- Front cover of the utility box beside a load port; air valves and hoses lie behind it.
- Datum: the box's lower left front corner, 60 mm above the floor.
- To the right stands a post with its face at 410 mm; leave a 2 mm gap. Above lies a lid with its underside at 840 mm. The left edge is flush with the box's side.
- Two level rails of 50 x 50 mm steel box section fill heights 0 to 50 and 790 to 840 mm, from 52 mm rightward. Their fronts lie 30 mm behind the panel's face. They can be drilled and reached from behind.
- A cover plate, 110 x 132 mm, goes on the face with two M3 screws: at 75 right, 107 up, and at 95 right, 31 up.
- The panel's own fixings must not show.
- It bears its own weight and the cover plate.
- 24 a year, for a clean room.

What is asked is a plain front that bears almost nothing, 24 times a year. Folded sheet does that without a tool: 1.5 mm DC01, punched, folded and powder-coated, 408 x 839 mm and about 5 kg.

The edges fold back 30 mm, which is the distance from the face to the rails, and they keep the thin face from flexing. At top and bottom a 13 mm lip turns in and lies on the rail.

Each lip has two drawn collars tapped M4, 80 mm in from the panel's sides, so the left ones fall on the rail, which begins at 52 mm. Long screws reach them from behind through the 50 mm rails, and none shows in front. The lower collars lie 9 mm from the panel's edge and the upper ones 8 mm: the bend takes the first 3 mm, and a 5.5 mm collar then still fits on the lip.

The two M3 threads for the cover plate are cut straight into the face. Three turns are enough for a plate that bears no load.

The panel's top edge lies at 839 mm, 1 mm below the lid. A panel that filled the whole 840 mm would leave no gap for the paint and the tolerance of the folds, and could jam there. The upper collars lie at 831 mm.

CAD program (FreeCAD, mm):

```python
"""Box panel. Origin on its outer face, in the middle of the height up to the lid, x to the right, y up, z out of the face; the brief's datum lies at (-204, -420, 0)."""

import math
import FreeCAD as App
import Part
from FreeCAD import Vector

BASE = 60  # underside of the frame
SHEET, PLATE = 1.5, 2  # panels; guards, decks and roofs
SEAM, LIP = 4, 13  # the gap between two panels, a panel's return flange
PORT_W = 1295
BOX_LEFT, BOX_TOP = -1705, 902  # utility box
COLLAR_H = 1.5


def both(half, middle=0):
    return (middle - half, middle + half)


def collar(places, m=4, t=SHEET):
    """Drawn and tapped collars in sheet that lies on the places, and their bores."""
    bosses = [Part.makeCylinder((m + t) / 2, COLLAR_H, p + Vector(0, 0, t)) for p in places]
    bores = [Part.makeCylinder(m / 2, t + COLLAR_H, p) for p in places]
    return bosses, bores


def fold_x(path, t, xs):
    """Bent sheet whose section, a path of (y, z), runs along x."""
    section = bent(path, t)
    section.Placement = App.Placement(Vector(xs[0], 0, 0), App.Rotation(Vector(1, 1, 1), 120))
    return section.extrude(Vector(xs[1] - xs[0], 0, 0))


def fold_y(path, t, ys):
    """Bent sheet whose section, a path of (x, z), runs along y."""
    section = bent(path, t)
    section.Placement = App.Placement(Vector(0, ys[0], 0), App.Rotation(Vector(1, 0, 0), 90))
    return section.extrude(Vector(0, ys[1] - ys[0], 0))


def outline(corners):
    """A polygon of (point, corner radius)."""
    points = [p for p, radius in corners]
    bends = []
    for (p, radius), last, following in zip(corners, points[-1:] + points[:-1], points[1:] + points[:1]):
        a, b = (last - p).normalize(), (following - p).normalize()
        if radius:
            half = a.getAngle(b) / 2
            reach = radius / math.tan(half)
            middle = p + (a + b).normalize() * (radius / math.sin(half) - radius)
            bends.append((p + a * reach, middle, p + b * reach))
        else:
            bends.append((p,))
    edges = []
    for bend, following in zip(bends, bends[1:] + bends[:1]):
        if len(bend) == 3:
            edges.append(Part.Arc(*bend).toShape())
        edges.append(Part.makeLine(bend[-1], following[0]))
    return Part.Face(Part.Wire(edges))


def bent(path, t):
    """The section of sheet that lies on the left of a path. Bends go left and have an inside radius of t."""
    points = [Vector(x, y, 0) for x, y in path]
    ways = [(b - a).normalize() for a, b in zip(points, points[1:])]
    near, far = [], []
    for p, before, after in zip(points, [ways[0], *ways], [*ways, ways[-1]]):
        q = p + Vector(0, 0, 1).cross(before + after) * (t / (1 + before.dot(after)))
        turn = before.cross(after).z > 1e-6
        near.append((p, 2 * t if turn else 0))
        far.append((q, t if turn else 0))
    return outline(near + far[::-1])


GAP = SEAM / 2
PANEL_SCREW_END, PANEL_SCREW_EDGE = 80, 9
PORT_PANEL_D = 30

BOX_PANEL_W = -PORT_W - GAP - BOX_LEFT
BOX_PANEL_H = BOX_TOP - PLATE - BASE  # up to the lid
LID_GAP = 1  # under the lid, for paint and the tolerance of the folds

COVER_H = 132
COVER_Z = BASE + 3 + COVER_H / 2
COVER_SCREW_M = 3
# the wide cover's centre, in the panel's own coordinates
WIDE_COVER = Vector(-1620 - (BOX_LEFT + BOX_PANEL_W / 2), COVER_Z - (BASE + BOX_PANEL_H / 2), 0)


def tray(w, h, depth, lip):
    """A panel with four folded edges; lip: return flanges at top and bottom."""
    x, y = w / 2, h / 2
    rim = [(y, -depth), (y, 0), (-y, 0), (-y, -depth)]
    along_x = fold_x([(y - lip, -depth), *rim, (lip - y, -depth)], SHEET, both(x - 2 * SHEET))
    along_y = fold_y([(x, -depth), (x, 0), (-x, 0), (-x, -depth)], SHEET, both(y - 2 * SHEET))
    return along_x.fuse(along_y).removeSplitter()


lip_seats = [
    Vector(x, y, -PORT_PANEL_D)
    for x in both(BOX_PANEL_W / 2 - PANEL_SCREW_END)
    for y in both(BOX_PANEL_H / 2 - PANEL_SCREW_EDGE)
]
bosses, bores = collar(lip_seats)
for x, y in [(-10, 38), (10, -38)]:
    bores.append(Part.makeCylinder(COVER_SCREW_M / 2, 3 * SHEET, WIDE_COVER + Vector(x, y, -2 * SHEET)))

sheet = tray(BOX_PANEL_W, BOX_PANEL_H - LID_GAP, PORT_PANEL_D, LIP)
sheet.translate(Vector(0, -LID_GAP / 2, 0))  # the gap is all at the top
sheet = sheet.fuse(bosses).removeSplitter()
result = sheet.cut(bores).removeSplitter()
Part.show(result)
```
